- Joins output bearing, fixed gear ring and motor housing of a robot's waist drive, and carries the drive in its link.
- Datum: output face, z = 0, with z running into the drive.
- Bearing's outer ring: 86.98 mm across, z = 2 to 15.
- Fixed gear ring: 84.98 mm across, z = 37.3 to 47.3.
- Both rings have twelve 4.5 mm holes on a 75 mm circle, for M4 bolts that run through to the motor housing.
- Motor housing: a spigot 84.97 mm across from z = 47.3 to 49, then 87.8 mm outside.
- A flexing gear cup, 63.5 mm across, turns inside between the two rings.
- Link: 88 mm bore, seat at z = 18, recess 102.4 mm across, six M4 threads on a 95 mm circle.
- Torque: 132 N m rated, 229 peak.
- Grease inside. 600 a year.

Gear and bearing must share one axis, so their seats are turned in one piece of 7075. The bolt holes are then drilled on the mill.

The rear seat is 85 mm across and takes the gear ring. It runs on 1.5 mm past the ring to centre the motor housing's spigot. That spigot is 1.7 mm long, so the two housings stay 0.2 mm apart and the bolts clamp the gear ring, not the rims. The wall there is only 1.5 mm, which is enough for centring.

Between the seats the bore narrows to 65.5 mm, 1 mm clear of the cup all round. This thick part carries the twelve bolts. At peak each needs 229 / (12 × 0.15 × 0.0375) = 3.4 kN to hold the gear by friction.

The front seat is just 2 mm deep, so most of the bearing stands out in front. The flange is 102 mm across and 5 mm thick.

The part in build123d (millimetres):

```python
"""Waist gear housing."""

import math
from dataclasses import dataclass
from build123d import *

@dataclass(frozen=True)
class Drive:
    """One size of joint drive. Its origin is the middle of the output face, and z runs into the drive."""

    name: str
    gear: tuple  # strain wave cup set: size, ratio, the mean N m that it bears, grams
    torque: tuple  # rated and peak at the output, N m: 70% of motor times ratio, and up to twice that, within what the reducer bears
    spline: tuple  # circular spline: outside, width, bolt circle, bolt
    cup: tuple  # flexspline: length, pitch diameter, boss, its bore
    boss: tuple  # screws of the flexspline, class 12.9: number, circle, thread, length
    ring: tuple  # crossed roller bearing: width of the outer ring, diameter of the inner one
    output: tuple  # screws into the inner ring: number, circle, thread
    mount: tuple  # screws of the flange: number, circle, thread, angle of the first
    body: float
    flange: float
    motor: tuple  # stator: outside, stack, end winding, bore; rotor bore
    rating: tuple  # motor: N m, grams of stator and rotor
    shaft: tuple  # bearing bore, bearing outside, shaft bore
    tube: tuple  # outside, bore
    brake: tuple  # outside, height, N m; it stands inside the stator's rear end winding
    back: tuple  # the room under the board: across, and from the end of the stack to the board
    board: tuple  # outside, screw circle, x and y of the bus plugs
    tie: tuple  # through bolts: number, length, thickness of the web that they screw into
    square: float = 0  # across the flats of a flange that has them

    ring_end = property(lambda s: RING_SETBACK + s.ring[0])
    seat = property(lambda s: s.ring_end + 3)
    cup_floor = property(lambda s: s.ring_end + 0.5)
    boss_top = property(lambda s: s.cup_floor + 3)
    spline_seat = property(lambda s: s.cup_floor + s.cup[0])
    shaft_front = property(lambda s: s.spline_seat - 4)
    web = property(lambda s: s.spline_seat + s.spline[1])
    front_bearing = property(lambda s: s.web + 0.2)
    web_end = property(lambda s: s.web + s.tie[2])
    stack = property(lambda s: s.web_end + WINDING_AIR + s.motor[2])
    stack_end = property(lambda s: s.stack + s.motor[1])
    rear = property(lambda s: s.stack_end + s.motor[2] + WINDING_AIR)
    floor = property(lambda s: s.rear + 1.8)
    brake_seat = property(lambda s: s.stack_end + WINDING_AIR + BRAKE_FLOOR)
    brake_top = property(lambda s: s.brake_seat + s.brake[1])
    rear_bearing = property(lambda s: s.brake_seat - BEARING_W)
    nose = property(lambda s: s.rear_bearing - THRUST_LIP)
    rim = property(lambda s: s.stack_end + s.back[1])
    disc_seat = property(lambda s: s.rim - CODE_DISC_GAP - CODE_DISC_T)
    tie_head = property(lambda s: s.web_end - 0.1 - s.tie[1])
    lead_r = property(lambda s: s.back[0] / 2 + 2.3)


RING_SETBACK = 2
FLANGE_T = 5
BEARING_W = 4
LEAD_IN = 0.4
WINDING_AIR = 0.4
BRAKE_FLOOR = 1.1
THRUST_LIP = 1
CODE_DISC_T = 0.5
CODE_DISC_GAP = 1.7
WAIST = Drive("Waist", (25, 160, 140, 420), (132, 229), (85, 10, 75, 4), (21.8, 63.5, 40, 20), (8, 30, 6, 16), (13, 62), (8, 48, 6), (6, 95, 4, 30), 88, 102,
              (85, 11, 5.5, 63, 51), (1.18, 307, 85), (25, 32, 21), (19.5, 17), (62, 14, 1.35), (66, 19.5), (86, 79, 15, -23), (12, 45, 6))
METRIC = {2: (0.4, 2.4, 3.8, 4.4), 2.5: (0.45, 2.9, 4.5, 5.2), 3: (0.5, 3.4, 5.5, 6.2), 4: (0.7, 4.5, 7, 7.8), 5: (0.8, 5.5, 8.5, 9.5), 6: (1, 6.6, 10, 11),
          8: (1.25, 9, 13, 14.5), 10: (1.5, 11, 16, 17.5), 16: (2, 17.5, 24, 26)}
Z = Vector(0, 0, 1)
LOW = (Align.CENTER, Align.CENTER, Align.MIN)


def facing(way, *points):
    """Places whose z points along way: mouths of holes, and seats of screw heads."""
    return [Plane(p, z_dir=way).location for p in points]


def bolt_circle(number, across, z, way, start=0):
    turns = [math.radians(start + 360 * k / number) for k in range(number)]
    return facing(Z * way, *[(across / 2 * math.cos(t), across / 2 * math.sin(t), z) for t in turns])


def half_section(*points):
    """The outline (r, z) of a round piece."""
    return Face(Wire.make_polygon([(r, 0, z) for r, z in points]))


def spun(*points):
    return Solid.revolve(half_section(*points), 360, Axis.Z)


def plain_hole(d, depth, above=0):
    return Solid.make_cylinder(d / 2, depth + above, Plane.XY.offset(-depth))


def screw_hole(d, depth, sunk=0, head=0):
    """A clearance hole below a screw's head, with a counterbore of height sunk above it."""
    r, wide = METRIC[d][1] / 2, (head or METRIC[d][3]) / 2
    return spun((0, sunk), (wide, sunk), (wide, 0), (r, 0), (r, -depth), (0, -depth)) if sunk else plain_hole(2 * r, depth)


def cut(places, cutter):
    with Locations(*places):
        add(cutter, mode=Mode.SUBTRACT)


def mount_holes(s, z, way=-1):
    return bolt_circle(s.mount[0], s.mount[1], z, way, s.mount[3])


def tie_holes(s, z, way=-1):
    return bolt_circle(s.tie[0], s.spline[2], z, way)


def gear_bore(s):
    """The inside of a gear housing from the back to the front: pilots for the circular spline and the output bearing."""
    spline, ring, end = s.spline[0] / 2, (s.body - 1) / 2, s.web + 1.5
    return [(spline + LEAD_IN, end), (spline, end - LEAD_IN), (spline, s.spline_seat), (s.cup[1] / 2 + 1, s.spline_seat), (s.cup[1] / 2 + 1, s.ring_end), (ring, s.ring_end)]


def gear_housing_profile(s):
    ring, body, front = (s.body - 1) / 2, s.body / 2 - 0.02, s.seat - FLANGE_T
    return [*gear_bore(s), (ring, front + LEAD_IN), (ring + LEAD_IN, front), (s.flange / 2, front), (s.flange / 2, s.seat), (body, s.seat), (body, s.web + 1.5)]


s = WAIST

with BuildPart() as housing:
    revolve(half_section(*gear_housing_profile(s)), Axis.Z)
    if s.square:
        Box(s.square, s.square, s.rim, align=LOW, mode=Mode.INTERSECT)
    cut(tie_holes(s, s.ring_end), screw_hole(s.spline[3], s.spline_seat - s.ring_end))
    cut(mount_holes(s, s.seat - FLANGE_T), screw_hole(s.mount[2], FLANGE_T))

result = housing.part
```
